Under a mower deck, a V-belt must be shielded from wet clippings and stones thrown by the blade below it. From the crankshaft's axis and the deck's underside, a 110 mm pulley sits on the axis and a 60 mm one 186 to 230 mm behind, both 12 to 34 mm down; the rear shaft ends 53 mm down, a 42 mm blade hub continues downward on the axis, and the blade's wings sweep 74 mm down. M6 nuts in the deck wait 83 mm to each side, at 60 mm ahead and 135 mm behind. Bolt heads 18 mm across stand 88 mm to each side at 51 mm behind, on the centreline 101 mm ahead, and 84 mm to each side along the rear pulley's travel; 400 a year.

The guard has to fit between a shaft end at 53 mm and blade wings at 74 mm. I put its floor's underside at 56 mm. That leaves 1.8 mm above the floor to the shaft, which is tight but does not change when the belt is tensioned, and 18 mm below to the wings.

It is a shallow tray of 1.2 mm DC01, laser-cut and folded from one blank, then powder coated. No die is worth its cost at 400 a year. The tray is 136 mm wide, so its sides pass 7 mm inside the rear bolt heads. The back wall stays 6 mm behind the rear pulley at full belt take-up.

Four tabs fold outward to the M6 nuts, and their places avoid all the bolt heads. A 50 mm hole gives the turning hub 4 mm of room all round.

CAD program (FreeCAD, mm):

```python
"""Belt guard, about the crankshaft's axis: z = 0 is the deck's top, 2 mm above its underside, and +y points to the rear."""

import math
import FreeCAD as App
import Part
from FreeCAD import Vector

THIN = 1.2
DECK_T = 2
CLEAR = {3: 3.4, 4: 4.5, 5: 5.5, 6: 6.6, 8: 9, 10: 11, 12: 13, 16: 16.5, 20: 20.5}  # holes for bolts
BLADE_HUB_D = 42
GUARD_X, GUARD_Y, GUARD_H, GUARD_TABS, GUARD_BOLT_X = 68, (-80, 265), 56, (-60, 135), 83
SIDES = (1, -1)


def flange(a, b, out, up, length, t, tip=0):
    """A bend and a straight flange beyond it, with corners of radius tip.

    The sheet arrives along out and turns towards up; a-b is its edge on the outside of the bend.
    """
    r_in, r_out = t, 2 * t
    c = math.sqrt(0.5)

    def at(u, v):
        return a + out * u + up * v

    end = r_out + length
    profile = Part.Wire([
        Part.Arc(at(0, 0), at(r_out * c, r_out * (1 - c)), at(r_out, r_out)).toShape(),
        Part.LineSegment(at(r_out, r_out), at(r_out, end)).toShape(),
        Part.LineSegment(at(r_out, end), at(r_in, end)).toShape(),
        Part.LineSegment(at(r_in, end), at(r_in, r_out)).toShape(),
        Part.Arc(at(r_in, r_out), at(r_in * c, r_out - r_in * c), at(0, t)).toShape(),
        Part.LineSegment(at(0, t), at(0, 0)).toShape(),
    ])
    leaf = Part.Face(profile).extrude(b - a)
    if tip:
        corners = [e for e in leaf.Edges
                   if abs(e.Length - t) < 0.01 and (e.CenterOfMass - a).dot(up) > end - 0.01]
        leaf = leaf.makeFillet(tip, corners)
    return leaf


def pierce(shape, z, d, spots, depth=12):
    """Round holes through what lies within depth of the plane."""
    for x, y in spots:
        shape = shape.cut(Part.makeCylinder(d / 2, 2 * depth, Vector(x, y, z - depth)))
    return shape


def pairs(x, *others):
    """The spots (x, other) and their mirror images."""
    return [(s * x, other) for other in others for s in SIDES]


t, floor = THIN, -DECK_T - GUARD_H
x, (y0, y1), rise = GUARD_X - 2 * t, GUARD_Y, GUARD_H - 4 * t
up = Vector(0, 0, 1)

base = Part.makeBox(2 * x, y1 - y0, t, Vector(-x, y0, floor))
leaves = []
for s in SIDES:
    side = Vector(s, 0, 0)
    leaves.append(flange(Vector(s * x, y0 + 1, floor), Vector(s * x, y1 - 1, floor), side, up, rise, t))
    top = floor + 2 * t + rise
    for y in GUARD_TABS:
        leaves.append(flange(Vector(s * (x + t), y - 15, top), Vector(s * (x + t), y + 15, top), up, side, 24, t, tip=5))
    y = y1 if s > 0 else y0
    leaves.append(flange(Vector(-(x - 1), y, floor), Vector(x - 1, y, floor), Vector(0, s, 0), up, rise, t))

guard = base.multiFuse(leaves).removeSplitter()
guard = pierce(guard, floor, BLADE_HUB_D + 8, [(0, 0)])
guard = pierce(guard, -DECK_T, CLEAR[6], pairs(GUARD_BOLT_X, *GUARD_TABS))

result = guard
Part.show(result)
```
